Four links close the jaw of an underwater gripper. This piece connects them to the push rod that works them. Datum: the axis of the link pivots and the rod's centreline.

- Push rod: its end face is 4.5 mm below the pivot axis, with a 15.92 mm tip 1.7 mm high and an M10 thread. The screw is a low-head M10 × 12, head 16 mm across and 6 mm high.
- Links: two on each side, pivoting 6.5 mm either side of the centreline. Their 8 mm bushes occupy 9.6 to 15.6 mm from the middle. A 6 mm washer and an M4 screw hold each.
- At the end of closing, a fixed face lies 6.45 mm below the pivot axis.
- Pull on the rod: 6.2 kN, shared by four links.
- Immersed in sea water.
- 100 a year.

Each link pulls with 1.55 kN, about 3.6 mm out from the block. That bends an 8 mm trunnion by 5.6 N m, or about 120 MPa with its M4 hole counted. 7075-T6 carries this, so the trunnions are milled in one with the block and need no pressed pins that could work loose or trap salt water. Each steps down to a 6 mm neck for its washer.

The rod's screw is sunk between the trunnions, which keeps the piece low. Its head sits on a 4 mm web, and a 1.5 mm socket under the web centres the rod. The block is 26 mm long, so 4.75 mm of metal stands at each end of the 16.5 mm screw pocket and carries the links' pull round it.

The underside is 6 mm below the pivots and clears the fixed face by 0.45 mm. The screw's seat and the socket are cut while the block is whole, then the trunnions from each side.

CAD program (build123d, mm):

```python
"""Crosshead. A socket on the rod's end and four trunnions, each with a neck for its washer."""

from build123d import *

ROD_TIP_R = 8
LUG_HALF = 4
LINK_T = 5
CRANK = 5.5
WASHER_T = 1
END_PLAY = 0.1
LINK_Y = LUG_HALF + END_PLAY + WASHER_T  # a link's inner face at the finger
LINK_PIN_D = 6
TRUNNION_D = 8
LINK_PIN_END, LINK_TAP, LINK_DRILL = LINK_Y + LINK_T + WASHER_T + END_PLAY, 7.2, 8.5
CROSS_X, CROSS_R, CROSS_UNDER, CROSS_HALF = 6.5, 4.5, 6, LUG_HALF + CRANK
CROSS_W, CROSS_CORNER = 26, 2  # its walls carry the links' pull round the screw's head
CROSS_SCREW = 10
CROSS_HEAD = (16, 6, 7)
CROSS_SEAT = -0.5
CROSS_WEB = 4
CROSS_BORE, CROSS_SOCKET = CROSS_HEAD[0] + 0.5, 2 * ROD_TIP_R + 0.1  # round the screw's head and the rod's end
TAP_DRILL = {2: 1.6, 2.5: 2.05, 3: 2.5, 4: 3.3, 5: 4.2, 6: 5, 8: 6.8, 10: 8.5}
CLEARANCE = {2: 2.2, 2.5: 2.7, 3: 3.4, 4: 4.5, 5: 5.5, 6: 6.6, 8: 8.4, 10: 10.5}
DOWN = (Align.CENTER, Align.CENTER, Align.MAX)


def holes(plane, points, d, depth, pilot=None):
    """Holes against the plane's normal; pilot is the (diameter, depth) of the drill under a thread or counterbore."""
    with BuildPart() as cut:
        with Locations(plane), Locations(*points):
            Cylinder(d / 2, depth, align=DOWN)
            if pilot:
                Cylinder(pilot[0] / 2, pilot[1], align=DOWN)
    return cut.part


def tapped(plane, points, d, depth, drilled=None):
    return holes(plane, points, d, depth, drilled and (TAP_DRILL[d], drilled))


def facing(z, up=True):
    return Plane((0, 0, z), (1, 0, 0), (0, 0, 1 if up else -1))


TRUNNION_POINTS, TRUNNION_END = [(-CROSS_X, 0), (CROSS_X, 0)], LINK_PIN_END + CRANK


def trunnion_planes():
    """The two sides of the crosshead, at the ends of its trunnions."""
    return [Plane((0, side * TRUNNION_END, 0), (1, 0, 0), (0, side, 0)) for side in (1, -1)]


neck = WASHER_T + END_PLAY
with BuildPart() as head:
    with BuildSketch(Plane.XZ), Locations((0, (CROSS_R - CROSS_UNDER) / 2)):
        RectangleRounded(CROSS_W, CROSS_R + CROSS_UNDER, CROSS_CORNER)
    extrude(amount=CROSS_HALF, both=True)
    for plane in trunnion_planes():
        add(holes(plane.offset(-neck), TRUNNION_POINTS, TRUNNION_D, TRUNNION_END - neck - CROSS_HALF))
        add(holes(plane, TRUNNION_POINTS, LINK_PIN_D, neck))
        add(tapped(plane, TRUNNION_POINTS, 4, LINK_TAP, LINK_DRILL), mode=Mode.SUBTRACT)
    add(holes(facing(CROSS_R), [(0, 0)], CROSS_BORE, CROSS_R - CROSS_SEAT, (CLEARANCE[CROSS_SCREW], CROSS_R + CROSS_UNDER)), mode=Mode.SUBTRACT)
    add(holes(facing(CROSS_SEAT - CROSS_WEB), [(0, 0)], CROSS_SOCKET, CROSS_UNDER), mode=Mode.SUBTRACT)

result = head.part
```
